At a palletizing robot's elbow, a lever swings on a fixed shaft. Its hub is open at the outer end, where the bearing and its nut show. This part closes it.

- Datum: the hub's outer face, 136 mm across; "in" is toward the bearing.
- The hub's bore is 99.97 mm. The bearing's outer ring starts 13 mm in and already rests on a shoulder, so it needs no holding.
- The inner ring reaches to 6 mm in and is 82 mm across.
- A 75 mm nut stands 8 mm out, and the shaft's end 10 mm out. Neither turns with the hub, which swings 136°.
- The hub has six M6 threads, 13 mm deep, on a 117 mm circle.
- Keep grease in and dust out, and survive knocks.
- Annual need: 600.

The cap has to clear a shaft end that stands 10 mm proud, so it is a cup rather than a plate. I turn it from C45 bar in one piece.

The flange is 134 mm across and 16 thick. A 92 mm hollow goes 13 mm into it and leaves 3 mm to the shaft's end, with a 3 mm floor. The thick rim protects the nut from knocks.

A spigot of 99.94 mm enters the bore by 6 mm. It centres the cap and makes a narrow path for grease. It ends 7 mm before the bearing's outer ring, so it can't load it. The bearing's cage stands out on this side, and bearing tables ask for a space 96 mm wide and 7 mm deep beside the ring, which this length just leaves free. With its 92 mm hollow, a spigot of 10 mm would be 4 mm too long for that, and the cage might rub on it.

Six 6.6 mm holes have counterbores 11 mm wide and 6 deep, which put the M6 heads flush. They leave 3 mm of metal on either side, between the spigot and the rim. The cap is blackened.

The model, in FreeCAD:

```python
"""Elbow cap."""

import math
import FreeCAD as App
import Part
from FreeCAD import Vector

CLEAR = {3: 3.4, 4: 4.5, 5: 5.5, 6: 6.6, 8: 9, 10: 11, 12: 13.5, 16: 17.5, 20: 22}
PILOT_PLAY = 0.06


def polar(r, angle, about=(0, 0)):
    return about[0] + r * math.cos(math.radians(angle)), about[1] + r * math.sin(math.radians(angle))


def ring(d, count, start=0):
    return [polar(d / 2, start + 360 * k / count) for k in range(count)]


def spun(corners):
    """Corners (r, z), revolved about z."""
    points = [Vector(r, 0, z) for r, z in corners]
    face = Part.Face(Part.makePolygon(points + points[:1]))
    return face.revolve(Vector(0, 0, 0), Vector(0, 0, 1), 360)


# Taper roller bearing 33112, 60 x 100 x 30
bearing_od = 100

# A ring of screws: its diameter, their number and their thread
screws_d, screws_count, screws_m = 117, 6, 6

# The spigot ends 7 before the bearing's outer ring, which leaves room for the cage
flange_r = 134 / 2
spigot_r = (bearing_od - PILOT_PLAY) / 2
bore_r = 92 / 2
bottom, floor, top = -16, -13, 6
chamfer = 0.5

piece = spun([
    (0, bottom),
    (flange_r - chamfer, bottom),
    (flange_r, bottom + chamfer),
    (flange_r, -chamfer),
    (flange_r - chamfer, 0),
    (spigot_r, 0),
    (spigot_r, top - chamfer),
    (spigot_r - chamfer, top),
    (bore_r + chamfer, top),
    (bore_r, top - chamfer),
    (bore_r, floor),
    (0, floor),
])

# Screw holes, counterbored from below
counterbore_d, counterbore_deep = 11, 6
cuts = []
for x, y in ring(screws_d, screws_count):
    cuts.append(Part.makeCylinder(CLEAR[screws_m] / 2, 18, Vector(x, y, bottom - 1)))
    cuts.append(Part.makeCylinder(counterbore_d / 2, counterbore_deep + 1, Vector(x, y, bottom - 1)))

result = piece.cut(cuts).removeSplitter()
Part.show(result)
```
